At the front of each track of a crawler, a free wheel returns an HTD 8M toothed belt, 50 mm wide and 1,016 mm long, from a 30-tooth drive wheel 388 mm away; both runs must be parallel. It turns at 75 rpm on two 6002 bearings (15 × 32 × 9 mm), which sit 5 mm in from each end, and a guide disc with a 32 mm press spigot, 4.9 mm long to stay 0.1 mm clear of the bearing, closes each end. The belt pulls with 500 N, the site is wet, and weight counts because people carry the machine; 400 wheels a year.

Parallel runs need the drive wheel's own pitch diameter, so this wheel has 30 teeth too: 2 × 388 + 30 × 8 = 1,016 mm. Toothed pulley bar in 6061-T6 is sold with this profile. Sawing it to length saves cutting teeth.

The length is 52 mm, which gives the belt 1 mm of play at each side. Bearings and disc spigots share the 32 mm size, so one straight bore takes all four and keeps them in line. A small chamfer at each mouth helps pressing.

Ten 12 mm holes on a 25 mm radius take out 59 cm³, or 160 g. Each lies under a tooth and not under a groove, which leaves 3.3 mm of metal to the grooves and 3 mm to the bore. Anodising protects the teeth from wet grit.

The model, in build123d:

```python
"""Idler wheel."""

import math
from functools import cache
from build123d import *

BEARINGS = {2201: (12, 32, 14), 6000: (10, 26, 8), 6001: (12, 28, 8), 6002: (15, 32, 9), 6902: (15, 28, 7), 6903: (17, 30, 7)}
LEAD_IN = 0.5  # chamfer on turned edges
BELT_PITCH = 8
BELT_PLD = 0.686
END_TEETH = 30
GROOVE_R = 2.65
GROOVE_DEEP = 3.6
GROOVE_FLARE = 8
TIP_R = 0.8
WHEEL_W = 52
END_HOLES, END_HOLE_D, END_HOLE_R = 10, 12, 25  # lighten the end wheels
CUT = Mode.SUBTRACT


def turn_at(a, b, c):
    """Degrees by which the path a, b, c turns left at b."""
    return (math.degrees(math.atan2(c[1] - b[1], c[0] - b[0]) - math.atan2(b[1] - a[1], b[0] - a[0])) + 180) % 360 - 180


def half_section(corners, edge=LEAD_IN, sharp=()):
    """Half section of a turned piece from (diameter, z) corners, anticlockwise; square outside corners get a lead-in."""
    points, outline = [(d / 2, z) for d, z in corners], []
    for k, (a, b, c) in enumerate(zip(points[-1:] + points, points, points[1:] + points[:1])):
        if edge and b[0] and k not in sharp and abs(turn_at(a, b, c) - 90) < 1:
            outline += [Vector(b) + (Vector(p) - Vector(b)).normalized() * edge for p in (a, c)]
        else:
            outline.append(Vector(b))
    with BuildSketch(Plane.XZ) as half:
        Polygon(*outline, align=None)
    return half.sketch


def tangent_outline(circles):
    """The outline drawn tight round circles (x, y, r), listed anticlockwise; r = 0 is a corner, and a circle with r < 0 presses in from outside."""
    runs = []
    for (x0, y0, r0), (x1, y1, r1) in zip(circles, circles[1:] + circles[:1]):
        out = math.atan2(y1 - y0, x1 - x0) - math.acos((r0 - r1) / math.hypot(x1 - x0, y1 - y0))
        runs.append((out, (x0 + r0 * math.cos(out), y0 + r0 * math.sin(out)), (x1 + r1 * math.cos(out), y1 + r1 * math.sin(out))))
    for (before, _, start), (after, end, onward), (x, y, r) in zip(runs[-1:] + runs, runs, circles):
        middle = before + (after - before) % (2 * math.pi) / 2 - math.pi * (r < 0)
        if r:
            ThreePointArc(start, (x + r * math.cos(middle), y + r * math.sin(middle)), end)
        Line(end, onward)


def toothed_bar(teeth):
    """HTD 8M pulley bar: round grooves with flared flanks and rounded tips."""
    radius, flare = teeth * BELT_PITCH / (2 * math.pi) - BELT_PLD, math.radians(GROOVE_FLARE)
    mouth = GROOVE_R / math.cos(flare) + GROOVE_DEEP * math.tan(flare)
    with BuildSketch() as groove:
        with BuildLine():
            tangent_outline([(0, 0, GROOVE_R), (GROOVE_DEEP, -mouth, 0), (GROOVE_DEEP, mouth, 0)])
        make_face()
    with BuildSketch() as bar:
        Circle(radius)
        with PolarLocations(radius - GROOVE_DEEP + GROOVE_R, teeth):
            add(groove.sketch, mode=CUT)
        fillet([v for v in bar.vertices() if math.hypot(v.X, v.Y) > radius - 0.01], TIP_R)
    return bar.sketch


def wheel_section(teeth):
    with BuildSketch() as wheel:
        add(toothed_bar(teeth))
        if teeth == END_TEETH:
            with PolarLocations(END_HOLE_R, END_HOLES, 180 / END_HOLES):
                Circle(END_HOLE_D / 2, mode=CUT)
    return wheel.sketch


def bore_section(d, start, end, mouths):
    """The room of a bore between two heights, with a lead-in at the named mouths (0 below, 1 above)."""
    low = [(d + 2 * LEAD_IN, start), (d, start + LEAD_IN)] if 0 in mouths else [(d, start)]
    high = [(d, end - LEAD_IN), (d + 2 * LEAD_IN, end)] if 1 in mouths else [(d, end)]
    return half_section([(0, start), *low, *high, (0, end)], 0)


def free_wheel(teeth, bearing):
    with BuildPart() as wheel:
        extrude(wheel_section(teeth), amount=WHEEL_W)
        revolve(bore_section(BEARINGS[bearing][1], 0, WHEEL_W, (0, 1)), Axis.Z, mode=CUT)  # one seat for both bearings and discs
    return wheel.part


@cache
def make_idler_wheel():
    return free_wheel(END_TEETH, 6002)


result = make_idler_wheel()
```
